Crews want to free the gripper of an underwater vehicle from its deck by hand, without tools, and this part holds it. The gripper is a tube 36 mm across whose axis lies 27 mm above the top of a flat deck, over an opening whose edge runs 11 to 20 mm to one side of the axis; beyond that edge two M5 screws come up through the deck, 37 mm from the axis and 20 mm apart along it. The worst load is 3 kg, weighed in water, hanging 183 mm ahead of the part's middle, in the sea, and 40 are built a year.

A load so far ahead tries to tip the clamp forward. I mill it from a block of aluminium 6061-T6, 32 mm long so that it holds the tube in line, and hard anodise it.

The bore measures 36.1 mm after anodising, with 3.95 mm walls at the sides. A 4.4 mm slit opens the top between two ears, and one M5 thumb screw, 28 mm above the axis, draws them together. It passes freely through one ear and threads into the other, so it can close the bore but not spread it. A bore milled to the tube's own 36 mm would have no play, and hard anodising narrows it by about 0.05 mm more, so the tube would jam. With 0.1 mm of play the gripper comes out after a few turns by hand, and to grip it the screw closes the slit by only about 0.3 mm.

To one side a foot, 9 mm thick, reaches over the deck's screws and is tapped M5 right through. The tipping moment is 29.4 N x 183 mm = 5.4 N m. If the two screws took all of it over their 20 mm, each would see 270 N. The load also hangs up to 20 mm outside the deck's edge, and the screws hold 17 mm inside it, which adds 29.4 N x 20 / 17 = 35 N, or 17 N each. 9 mm of M5 thread in this alloy carries the 287 N easily.

CAD program (CadQuery, mm):

```python
"""Gripper clamp. The gripper's axis is z; y is up."""

import cadquery as cq

SHEET = 15  # the deck's thickness
LOWER_DECK_Z = 15
LOWER_TOP = LOWER_DECK_Z + SHEET
GRIP_Z = 57
GRIP_D = 36
HOLDER_T = 32
HOLDER_D = 44
HOLDER_FOOT = (46, 9)
HOLDER_SCREW_X = 37
HOLDER_PITCH = 20
HOLDER_EAR = (22, 34, 28)
HOLDER_PLAY = 0.1  # of the tube in the bore, measured after hard anodising
CLEAR = {2: 2.4, 2.5: 2.9, 3: 3.4, 4: 4.5, 5: 5.5, 6: 6.6, 8: 9}


def both_sides(half):
    return [*half, *((-c[0], *c[1:]) for c in reversed(half))]


HOLDER_FLOOR = LOWER_TOP - GRIP_Z
HOLDER_SLIT = 4.4

r, (ear, top, pinch_y), (foot, foot_t) = HOLDER_D / 2, HOLDER_EAR, HOLDER_FOOT

# corners (x, y, radius)
corners = [
    (-r, HOLDER_FLOOR, 20),
    (foot, HOLDER_FLOOR, 0),
    (foot, HOLDER_FLOOR + foot_t, 2),
    (r, HOLDER_FLOOR + foot_t, 5.5),
    *both_sides([(r, 12, 16), (ear / 2, 20, 5.5), (ear / 2, top, 2)]),
]

clamp = (
    cq.Workplane("XY")
    .polyline([(x, y) for x, y, _ in corners])
    .close()
    .extrude(HOLDER_T / 2, both=True)
)
for x, y, radius in corners:
    if radius:
        clamp = clamp.edges(cq.selectors.NearestToPointSelector((x, y, 0))).fillet(radius)

tube = cq.Workplane("XY").circle((GRIP_D + HOLDER_PLAY) / 2).extrude(HOLDER_T / 2, both=True)
slit = cq.Workplane("XY").center(0, top / 2).rect(HOLDER_SLIT, top).extrude(HOLDER_T / 2, both=True)
clamp = clamp.cut(tube).cut(slit)

clamp = (
    clamp.copyWorkplane(cq.Workplane("XZ", origin=(HOLDER_SCREW_X, HOLDER_FLOOR, 0)))
    .pushPoints([(0, -HOLDER_PITCH / 2), (0, HOLDER_PITCH / 2)])
    .hole(5, foot_t)  # tapped M5
)
clamp = (
    clamp.copyWorkplane(cq.Workplane("ZY", origin=(-ear / 2, pinch_y, 0)))
    .pushPoints([(0, 0)])
    .cboreHole(5, CLEAR[5], ear / 2, ear)  # tapped M5
)

result = clamp
```
